Two electrical signals have to enter the chamber of a small vacuum coater, each through its own hole in the baseplate. Design the body that fills such a hole and holds a bought coaxial feedthrough. We need 80 a year.

- The plate is 20 mm thick with a 26 mm hole. Vacuum is above it, room air below.
- The stock seal for these holes is an O-ring 30 x 2.5 mm, and the stock locknut is M25 x 1.5, 6 mm high.
- A cover sheet on the plate leaves a circle of 39 mm free round the hole.
- The feedthrough has a 12 mm flange with its own seal underneath. Its threaded barrel, 6.35 mm in diameter, reaches 58 mm below that flange.
- The barrel's last 10 mm must stand free on the air side, for a 2 mm nut and a cable plug.
- Air pushes the whole body up towards the vacuum with at most 0.1013 x π/4 x 35² = 97 N.

Everything here follows from one long barrel and one hole in a plate, so the port is a plain turned body with a straight bore. It is of 304, which goes bare into the vacuum.

The body is 48 mm long, 12 above the plate and 36 below. From a 58 mm barrel that leaves the 10 mm asked for nut and plug. The bore is 6.5 mm, 0.15 more than the barrel. It needs no vent, since the feedthrough seals on the top face and the gap below it lies in room air.

The head is 38 mm across and passes the 39 mm opening. Under it a step of 30 mm, 1.9 high, centres the O-ring and lands on the plate: (2.5 - 1.9)/2.5 = 24% squeeze, whatever the nut's torque. Air tries to lift the head off its seal, so the shank carries an M25 x 1.5 thread and the locknut below takes the 97 N.

CAD program (build123d, mm):

```python
"""Signal port."""

from math import copysign
from build123d import *

COARSE = {2: 0.4, 3: 0.5, 4: 0.7, 5: 0.8, 6: 1, 8: 1.25, 10: 1.5, 12: 1.75, 14: 2}  # ISO metric pitches
BASE_T = 20
PORT_SHANK = 25.4
PORT_THREAD = 25
PORT_PITCH = 1.5
PORT_L = 36
PORT_HEAD_D = 38
PORT_HEAD_H = 12
PORT_STEP = (30, 1.9)  # centres the O-ring and sets its squeeze, in place of a face groove
SIGNAL_BORE = 6.5
CUT, HERE = Mode.SUBTRACT, [(0, 0)]


def outline(*corners):
    """A polygon of (x, y) corners; (x, y, r) is rounded."""
    with BuildSketch() as sketch:
        Polygon(*[c[:2] for c in corners], align=None)
        for x, y, r in (c for c in corners if len(c) == 3):
            fillet(sketch.vertices().sort_by_distance((x, y, 0))[0], r)
    return sketch.sketch


def pad(sketch, z0, z1, on=Plane.XY, mode=Mode.ADD):
    extrude(on.offset(z0) * sketch, z1 - z0, dir=on.z_dir, mode=mode)


def boss(d, z0, z1, at=HERE, on=Plane.XY, mode=Mode.ADD):
    with BuildSketch() as sketch:
        with Locations(*at):
            Circle(d / 2)
    pad(sketch.sketch, z0, z1, on, mode)


def bore(d, z0, z1, at=HERE, on=Plane.XY):
    boss(d, z0, z1, at, on, CUT)


def turned(*profile, on=Plane.XY, mode=Mode.ADD):
    """A profile of (radius, z), revolved."""
    revolve(on.location * (Plane.XZ * outline(*profile)), Axis(on.origin, on.z_dir), mode=mode)


def rod(d, z0, z1, edge=0.5):
    """A round bar with both ends chamfered."""
    turned((0, z0), (d / 2 - edge, z0), (d / 2, z0 + edge), (d / 2, z1 - edge), (d / 2 - edge, z1), (0, z1))


def root_of(d, pitch=None):
    """The diameter just under an outside thread."""
    return round(d - 1.3 * (pitch or COARSE[d]), 1)


def threaded_end(d, shoulder, tip, relief=0, pitch=None):
    """An outside thread, chamfered to its root, with a relief groove at the shoulder."""
    r, root, out = d / 2, root_of(d, pitch) / 2, copysign(1, tip - shoulder)
    neck = [(root, shoulder), (root, shoulder + out * relief)] if relief else []
    turned((0, shoulder), *neck, (r, shoulder + out * relief), (r, tip - out * (r - root)), (root, tip), (0, tip))


def port_blank(head=PORT_HEAD_H):
    """A 1 inch baseplate bolt: a head with the step for its O-ring, a shank and an M25 x 1.5 thread."""
    rod(PORT_HEAD_D, PORT_STEP[1], head)
    boss(PORT_HEAD_D, PORT_STEP[1], head - 1)
    boss(PORT_STEP[0], 0, PORT_STEP[1])
    boss(PORT_SHANK, 4 - BASE_T, 0)
    threaded_end(PORT_THREAD, 0, -PORT_L, pitch=PORT_PITCH)


with BuildPart() as port:
    port_blank()
    bore(SIGNAL_BORE, -PORT_L, PORT_HEAD_H)

result = port.part
```
